This panel closes the rear opening in the base cover of a wheeled service robot. 150 a year. Positions are from the middle of the base and from the floor.
- The opening runs from a deck hatch, 62 behind the middle, to the back. It is 138 mm wide as far as 80 behind the middle, and 175 from there.
- The outer surface continues the cover's. On the centre line it is 216 high at 62, 239 at 202, 168 at 250 and 112 at 280, ending in an upright face at 284. The cover's tool has this whole surface and may be used.
- Two upright plates pass the deck 70 to 82 either side, from 82 to 160 behind the middle.
- A hood over each plate, from 71 off centre outward, reaches back to 198 and ends 0.5 above the deck.
- It can rest on two posts, 36 either side at 164.
- The chassis edge, at 258, has M3 threads 40 either side, 27 high. An ABS foot round each screw, 8 across and 24.5 long, is glued to the panel and spaces it from this edge.
- A lidar 90 wide looks out between 50 and 76 high. Sockets beside it, on the robot's left, start 72 off centre.
- Luggage hits it. It comes off rearward, with the robot standing.

The surface already exists on the cover's tool, so the cheapest matching panel is one vacuum formed there in ABS and cut out by router. At 150 a year that saves a second tool, and the two surfaces meet without a step. The wall is 3.1 mm, which gives under a knock and springs back. Below about 50 high the back is cut flat, which thins it to 1.6 at the rim and under the screw heads: that strip is its weak spot.

I make it 174 wide, for a 0.5 mm seam on each side. Notches start 68.5 from the centre and end at 161.5, so they clear the upright plates by 1.5 along their faces, and by 0.3 in the notch's rounded corner. One slot, 116 wide and 33 high, serves the lidar. Another starts 68 off centre and runs out through the panel's edge, since the sockets lie across the seam.

The deck part simply rests on the posts, and the hoods keep it from lifting. Two M3 holes low in the back face, each with a 9 mm spot face, take the only screws, so one person can pull the panel off to the rear. The screws are M3x30, and clamp the wall against its feet.

The model, in CadQuery:

```python
"""Rear panel. Formed on the base cover's tool. It lies on two posts and under the hoods, and two screws hold it to the chassis's edge."""

import math
import cadquery as cq

ANKLE = (0, 106, 303)
WHEELBASE = 384
SEAM = 0.5
EASE = 0.3
FAR = 400


def even(rows, count):
    """Rows at even steps on curves through the given ones that never overshoot them."""
    steps = [math.hypot(b[0] - a[0], max(abs(v - u) for u, v in zip(a[1:4], b[1:4]))) ** 0.8 for a, b in zip(rows, rows[1:])]
    rates = [[(v - u) / h for u, v in zip(a, b)] for a, b, h in zip(rows, rows[1:], steps)]
    slopes = [rates[0], *([2 * p * q / (p + q) if p * q > 0 else 0 for p, q in zip(a, b)] for a, b in zip(rates, rates[1:])), rates[-1]]
    out = []
    for i in range(count):
        s, k = i * sum(steps) / (count - 1), 0
        while k < len(steps) - 1 and s > steps[k]:
            s, k = s - steps[k], k + 1
        t, h = s / steps[k], steps[k]
        out.append([(1 + 2 * t) * (1 - t) ** 2 * a + t * (1 - t) ** 2 * h * p + t * t * (3 - 2 * t) * b + t * t * (t - 1) * h * q
                    for a, b, p, q in zip(rows[k], rows[k + 1], slopes[k], slopes[k + 1])])
    return out


def quadrant(half, deep, face, flank, count):
    """Points of a quarter section from the middle of its face to its flank, closer where it turns."""
    fine = [(half * math.sin(t) ** (2 / face), deep * abs(math.cos(t)) ** (2 / flank)) for t in (math.pi / 4 * (1 - math.cos(math.pi * k / 120)) for k in range(121))]
    fine[-1] = (half, 0)
    lengths = [math.dist(a, b) for a, b in zip(fine, fine[1:])]
    turns = [0, *(math.atan2(a[1] - b[1], b[0] - a[0]) for a, b in zip(fine, fine[2:])), math.pi / 2]
    run = [sum(lengths[:k]) / sum(lengths) + 0.25 * t for k, t in enumerate(turns)]
    points = []
    for k in range(count + 1):
        s = run[-1] * k / count
        i = min(sum(r <= s for r in run), 120)
        t = (s - run[i - 1]) / (run[i] - run[i - 1])
        points.append(tuple(a + (b - a) * t for a, b in zip(fine[i - 1], fine[i])))
    return points


def section(half, front, back, face, flank, flare, count):
    """Points (x, y) round a row."""
    middle = (front + back) / 2
    quarter = quadrant(half, back - middle, face, flank, count)
    left = [(x, middle + y) for x, y in quarter] + [(x, middle - y) for x, y in quarter[-2::-1]]
    left = [(x * (1 + flare / half * math.exp(-((abs(y) - WHEELBASE / 2) / 75) ** 2)), y) for x, y in left]
    return left + [(-x, y) for x, y in left[-2:0:-1]]


def body(rows, wall=0.0, ends=(0, 0), rings=18, count=6):
    """A smooth solid lofted upward through rows. With wall: the room inside it; ends moves its lower and upper face inward (an open end takes -1)."""
    rows = even(rows, rings)

    def raised(r, x, y, by=0):
        return cq.Vector(x, y, r[0] + y * r[-1] / 100 + by)

    grid, wires = [[raised(r, *p) for p in section(*r[1:-1], count)] for r in rows], []
    for i, (ring, r) in enumerate(zip(grid, rows)):
        points = []
        for j, p in enumerate(ring):
            normal = (grid[min(i + 1, rings - 1)][j] - grid[max(i - 1, 0)][j]).cross(ring[(j + 1) % len(ring)] - ring[j - 1]).normalized()
            q = p - normal * wall
            points.append(raised(r, q.x, q.y, ends[0] if i == 0 else -ends[1]) if i in (0, rings - 1) else q)
        edge = cq.Edge.makeSpline(points, periodic=True, parameters=list(range(len(points) + 1)))
        wires.append(cq.Wire.assembleEdges([edge]))
    return cq.Solid.makeLoft(wires)


CLEARANCE = 3.4
CHASSIS_Z = 20
CHASSIS_T = 12
DECK_Z = CHASSIS_Z + CHASSIS_T
CHASSIS_END = 258
COVER_WALL, COVER_RIM, COVER_TOP, COVER_TILT = 3.1, 22, 205, 17
COVER_BACK = 284.5
# Sections, symmetric in x: z, half, front, back, face, flank, flare, tilt.
# face, flank: 2 an ellipse, 6 nearly square. flare: how far it swells over the wheels. tilt: its rise toward the rear, per cent.
BASE_ROWS = [
    (COVER_RIM, 211, -289, 286, 3.8, 20, 10, 0),
    (70, 209, -286, 283.5, 3.8, 20, 10, 0),
    (112, 205.5, -283, 280.5, 3.9, 18, 11.5, 0),
    (143, 197.5, -275, 274, 4.4, 15, 17, 0),
    (163, 179, -259, 250, 5, 11, 22, 2.2),
    (183, 151, -244, 227, 6, 8, 2, 8.8),
    (198, 134, -231, 217, 7, 7, 0, 14.4),
    (COVER_TOP, 117, -215, 202, 7, 7, 0, COVER_TILT),
]
HATCH_ENDS = (-135, 62)
LIP_TOP = 50
SLOT_TOP = 80
REAR_HALF = 87.5
REAR_NECK = 69
CHEEK_BACK = 54


def block(x0, x1, y0, y1, z0, z1):
    return cq.Workplane("XY").box(x1 - x0, y1 - y0, z1 - z0, centered=False).translate((x0, y0, z0))


base_skin = body(BASE_ROWS, rings=34, count=11)
# The inside of the base cover, and so the shape of its forming tool.
base_room = body(BASE_ROWS, COVER_WALL, (-1, COVER_WALL), rings=34, count=11)

# Notches for the two upright plates, and the slots for sockets and lidar
cheeks = (
    block(REAR_NECK - SEAM, REAR_HALF + 10, HATCH_ENDS[1] - 10, ANKLE[1] + CHEEK_BACK + 1.5, 205, 245)
    .edges("|Z").fillet(4.3)
    .mirror("YZ", union=True)
)
switch_slot = block(68, 116, 274, 300, LIP_TOP - 3, SLOT_TOP).edges("|Y").fillet(9)
socket_slot = block(-58, 58, 274, 300, LIP_TOP - 3, SLOT_TOP).edges("|Y").fillet(9)

panel = (
    cq.Workplane(obj=base_skin)
    .cut(cq.Workplane(obj=base_room), clean=False)
    .intersect(block(SEAM - REAR_HALF, REAR_HALF - SEAM, HATCH_ENDS[1], COVER_BACK, 0, FAR), clean=False)
    .cut(cheeks, clean=False)
    .cut(switch_slot, clean=False)
    .cut(socket_slot, clean=False)
)

# The screws' holes and spot faces
panel = (
    panel.copyWorkplane(cq.Workplane("ZX", origin=(0, COVER_BACK, 0)))
    .pushPoints([(DECK_Z - 5, -40), (DECK_Z - 5, 40)])
    .cboreHole(CLEARANCE, 9, EASE, COVER_BACK - CHASSIS_END, clean=False)
)

result = panel
```
